A carriage that pushes wires along a table needs an end plate on each side, joined by a beam; 40 plates a year. Make one design serve both sides.

Datum is the drive shaft, 30 mm in diameter, which passes through. Forward and up are positive. On the inner face sit the 60 x 60 beam, centred at (-160, +32.5), and two runner pads 70 mm long, centred at -90 and +90, between 2.5 and 21.6 high.

The outer face takes, on one side, a gearmotor with M8 screws on a 104 mm square and, on the other, a flange bearing with two M10 screws 116.5 apart, level with the shaft. One plate also carries a valve block (M6 at -183 and -107, height -32.5), a cable arm (M6 from outside at -80, heights -55.5 and -31.5) and a 22 mm hose grommet at (-84, +48.5).

Brake torque reaches 180 N m. Wire guides hang 77.5 above the shaft.

Everything bolts or welds flat to this part, so it is a flat plate: S235, 12.7 mm thick, cut to 332 x 140 mm with 8 mm corners.

It reaches from -197 to +135, enough to back the beam and both pads with room for welds, except where the pads meet the M10 holes and in the 5 mm gap between the beam and the rear pad. Weld the beam first, with a fillet of at most 4 mm in that gap, and leave the pad's end there unwelded. The top edge is at +72.5, which leaves 5 mm under the wire guides. The bottom edge, at -67.5, keeps 11 mm of steel below the gearmotor's lower screws.

Threads are cut in the plate itself. M10 gets eight turns in 12.7 mm, so no nuts are needed on the inner face near the pads. The pads' inner ends cover the top 2.5 mm of both M10 holes, though: cut these threads before the pads go on, end the pad welds 10 mm short of the holes, and choose screws that end inside the plate. Brake torque puts about 610 N on each of the four M8 screws, which is little.

The shaft hole is 45 mm, so the shaft runs free and only bearing and gear locate it. Both plates get the full set of holes. The rim is brushed to 0.3 mm, and the plate is painted after welding.

The model, in build123d:

```python
"""Feeder web.

x runs forward and z up, but the origin is the whole machine's: the drive shaft's axis lies at x = -4280, z = 987.5, and y = 0 is the middle of the plate's thickness.
"""

import math
from collections import Counter, namedtuple
from build123d import *

Section = namedtuple("Section", "w h wall corner", defaults=(0, 0))  # lying: wide by high; standing: along x by along y
PLATE_13 = 12.7
EDGE_BREAK = 0.3  # on the open rims and ends of pieces that are too large to tumble
TUBE_60 = Section(60, 60, 6, 9)
TUBE_60X80 = Section(60, 80, 6, 9)
CLEAR = {3: 3.4, 5: 5.5, 6: 6.6, 8: 9, 10: 11, 12: 13.5, 16: 17.5}  # ISO 273, medium
UP = (0, 0, 1)
AHEAD = (1, 0, 0)
BACK = (-1, 0, 0)
FAR = (0, 1, 0)
SIDES = (-1, 1)
SHAFT_HOLE = 45
RACK_PROUD = 2
PINION_D = 80
MESH_PLAY = 0.5
PINION_Z = RACK_PROUD + MESH_PLAY + PINION_D / 2  # pinion shaft over the rail's seat
BEARING_BOLTS = 116.5
BEARING_SCREW = 10
Gear = namedtuple("Gear", "box depth holes motor reach")  # hollow-shaft servo gear: housing, screw pattern, motor's side and far end
LARGE_GEAR = Gear(130, 120, 104, 112, 360)
VALVE_BLOCK_EARS = 76
CHAIN_LOOP = 220  # height of a trailing loop: a 14 lead bends at nearly 8 diameters
CROSS_BEAM_Z = 855
FEED_RUNNERS = (-4370, -4190)
FEED_GUIDE = Section(50, 50)
FEED_SEAT = CROSS_BEAM_Z + TUBE_60X80.h / 2 + FEED_GUIDE.h
FEED_SHAFT = (sum(FEED_RUNNERS) / 2, FEED_SEAT + PINION_Z)
FEED_WEB_IN, FEED_X, FEED_Z, FEED_BEAM = 1082, (-4477, -4145), (920, 1060), (-4440, 1020)
HOSE_PASS = 22
TEE_AT = (46, 1036)
FEED_VALVE_AT = (-4425, 955)
SHELF_Z = 545
FEED_CLAMP_AT = (-4360, 1000, SHELF_Z + CHAIN_LOOP)
CABLE_ARM_SCREW_ZS = (932, 956)


def facing(point, way, x=None):
    """The place at a point whose z points that way."""
    return Plane(point, x_dir=x or (FAR if abs(way[0]) > 0.5 else AHEAD), z_dir=way).location


def spot(place, point):
    return tuple(round(v, 3) + 0 for v in (place * Pos(point)).position)


def about(middle, size):
    return middle - size / 2, middle + size / 2


def square(pitch, across=None):
    return [(i * pitch / 2, j * (across or pitch) / 2) for i in SIDES for j in SIDES]


def polar(centre, radius, degrees):
    return centre[0] + radius * math.cos(math.radians(degrees)), centre[1] + radius * math.sin(math.radians(degrees))


def plane_across(axis, at):
    """Sketch plane square to an axis; it reads (y, z), (x, z) or (x, y)."""
    return {"X": Plane.YZ.offset(at), "Y": Plane.XZ.offset(-at), "Z": Plane.XY.offset(at)}[axis]


def pull(sketch, axis, span, mode=Mode.ADD):
    extrude(sketch.sketch, amount=span[1] - span[0], dir={"X": AHEAD, "Y": FAR, "Z": UP}[axis], mode=mode)


def prism(axis, span, outline, radius=0, mode=Mode.ADD):
    """An outline, with its corners rounded, drawn along an axis."""
    with BuildSketch(plane_across(axis, span[0])) as sketch:
        with BuildLine():
            Polyline(*outline, close=True)
        make_face()
        if radius:
            fillet(sketch.vertices(), radius)
    pull(sketch, axis, span, mode)


def rounds(points, way, d, length, mode=Mode.ADD):
    with Locations(*[facing(point, way) for point in points]):
        Cylinder(d / 2, length, align=(Align.CENTER, Align.CENTER, Align.MIN), mode=mode)


def holes(points, way, d, depth):
    rounds(points, way, d, depth, Mode.SUBTRACT)


def break_edges(piece, thickness, size):
    """Chamfers the rim and the windows on both faces of a cut piece; size 0 leaves it as the beam cuts it."""
    if size:
        skins = [skin for skin in piece.faces() if all(abs(side.length - thickness) > 0.001 for side in skin.edges())]
        sides = Counter(side for skin in skins for rim in skin.wires() if len(rim.edges()) > 1 for side in rim.edges())
        chamfer([side for side, count in sides.items() if count == 1], size)


def valve_block_screws(place=Pos()):
    return [spot(place, (x, 0, 0)) for x in about(0, VALVE_BLOCK_EARS)]


def pattern(centre, offsets):
    return [(centre[0] + u, centre[1] + v) for u, v in offsets]


def gear_screws(centre, gear):
    return pattern(centre, square(gear.holes))


def bearing_screws(centre, degrees=0):
    return [polar(centre, s * BEARING_BOLTS / 2, degrees) for s in SIDES]


def pierce(axis, thickness, points, d):
    """Holes through a plate that lies about zero on that axis."""
    if axis == "X":
        holes([(-thickness / 2, y, z) for y, z in points], AHEAD, d, thickness)
    else:
        holes([(x, -thickness / 2, z) for x, z in points], FAR, d, thickness)


def feeder_valve_place():
    return facing((FEED_VALVE_AT[0], FEED_WEB_IN + PLATE_13, FEED_VALVE_AT[1]), FAR, BACK)


def gripper_hose():
    return FEED_BEAM[0] + TUBE_60.w / 2 + TEE_AT[0], TEE_AT[1]


edge_break = EDGE_BREAK

with BuildPart() as web:
    prism("Y", about(0, PLATE_13), [(FEED_X[0], FEED_Z[0]), (FEED_X[1], FEED_Z[0]), (FEED_X[1], FEED_Z[1]), (FEED_X[0], FEED_Z[1])], 8)
    pierce("Y", PLATE_13, [FEED_SHAFT], SHAFT_HOLE)
    pierce("Y", PLATE_13, [gripper_hose()], HOSE_PASS)
    pierce("Y", PLATE_13, [(FEED_CLAMP_AT[0], z) for z in CABLE_ARM_SCREW_ZS], CLEAR[6])
    pierce("Y", PLATE_13, [(x, z) for x, _, z in valve_block_screws(feeder_valve_place())], 6)
    pierce("Y", PLATE_13, bearing_screws(FEED_SHAFT), BEARING_SCREW)
    pierce("Y", PLATE_13, gear_screws(FEED_SHAFT, LARGE_GEAR), 8)
    break_edges(web, PLATE_13, edge_break)

result = web.part
```
